- Work surface of a 1 t press: fixtures are clamped to it, and the ram presses down onto them.
- Datum: the ram's axis, y to the rear, mm.
- Clamping surface: at least 400 x 250.
- Fixtures centre on a 20 pin on the axis, and are held by M10 screws on a 100 x 75 grid round it.
- Below lies a support block, 390 x 280, centred on the axis. Its top is 45 under the required work surface.
- From it stand two 10 dowels, 17 high, at x ±150, y 0. M12 cap screws, heads 18 x 12, go down through it at x ±150, y ±105.
- Room: frame column 150 behind the axis, light beams 182 ahead, guards 352 to each side.
- Load: 9.8 kN on the axis; fixtures up to 100 kg, changed often.
- Operators slide parts over the edges by hand. 150 a year.

Fixtures are changed often, so threads and surface must resist wear better than mild steel. I use a C45 plate, milled, ground parallel and blackened.

At 470 x 300 mm it exceeds the clamping area asked for, and overhangs its support by only 40 mm at each side. It sits 1 mm forward of centre, because a 300 mm plate centred on the axis would touch the column.

The 20 mm bore and the dowel holes are cut in one set-up, so a fixture's pin lands under the ram. Eight M10 threads are 20 mm deep, two diameters, and their core holes run right through, so the tap has room for its chips.

The M12 heads sit in counterbores 13 mm deep, 1 mm under the surface, where a fixture can cover them. That leaves 32 mm of steel below each head. Corners have a 15 mm radius and the top edge a 1.5 mm chamfer, for the operator's hands.

The model, in build123d:

```python
"""Table."""

from build123d import *

SIDES = (-1, 1)
UP, DOWN = Rot(0, 0, 0), Rot(180, 0, 0)
PITCH = {3: 0.5, 4: 0.7, 5: 0.8, 6: 1, 8: 1.25, 10: 1.5, 12: 1.75, 16: 2}
CLEAR = {3: 3.4, 4: 4.5, 5: 5.5, 6: 6.6, 8: 9, 10: 11, 12: 13.5, 16: 18}
table_w = 470
table_d = 300
table_t = 45
table_r = 15
table_chamfer = 1.5
table_shift = -1
table_screws = [(sx * 150, sy * 105) for sx in SIDES for sy in SIDES]
table_dowels = [(s * 150, 0) for s in SIDES]
dowel_d, dowel_depth, table_sink = 10, 18, (20, 13)
tool_bore, fixture_thread = 20, 20
fixture_holes = [(100 * i, 75 * k) for i in (-1, 0, 1) for k in (-1, 0, 1) if i or k]  # the front row lies over 100 behind the curtain's beams


def disc(d, z0, z1, places=(UP,), mode=Mode.ADD):
    with Locations(*[p * Pos(0, 0, (z0 + z1) / 2) for p in places]):
        Cylinder(d / 2, z1 - z0, mode=mode)


def slab(w, h, z0, z1, r=0, places=(UP,), mode=Mode.ADD):
    with BuildSketch(*[Plane(p).offset(z0) for p in places]) as shape:
        RectangleRounded(w, h, r) if r else Rectangle(w, h)
    extrude(shape.sketch, z1 - z0, mode=mode)


def drill(places, d, depth):
    """Holes from each place, against its z."""
    disc(d, -depth, 0, places, Mode.SUBTRACT)


def core(d, pitch=None):
    """The tap drill of a thread."""
    return round(d - (pitch or PITCH[d]) + 0.01, 1)


def reamed(places, d, depth):
    """Blind dowel holes, with the drilled hole 2 deeper."""
    drill(places, d, depth)
    drill(places, d - 0.2, depth + 2)


def spots(place, points):
    return [place * Pos(*p) for p in points]


with BuildPart() as part:
    slab(table_w, table_d, -table_t, 0, table_r, [Pos(0, table_shift)])
    chamfer(part.faces().sort_by(Axis.Z)[-1].edges(), table_chamfer)
    drill([UP], tool_bore, table_t)  # H7, centres the fixture
    drill(spots(UP, table_screws), CLEAR[12], table_t)
    drill(spots(UP, table_screws), *table_sink)
    reamed(spots(Pos(0, 0, -table_t) * DOWN, table_dowels), dowel_d, dowel_depth)
    drill(spots(UP, fixture_holes), 10, fixture_thread)
    drill(spots(UP, fixture_holes), core(10), table_t)

result = part.part
```
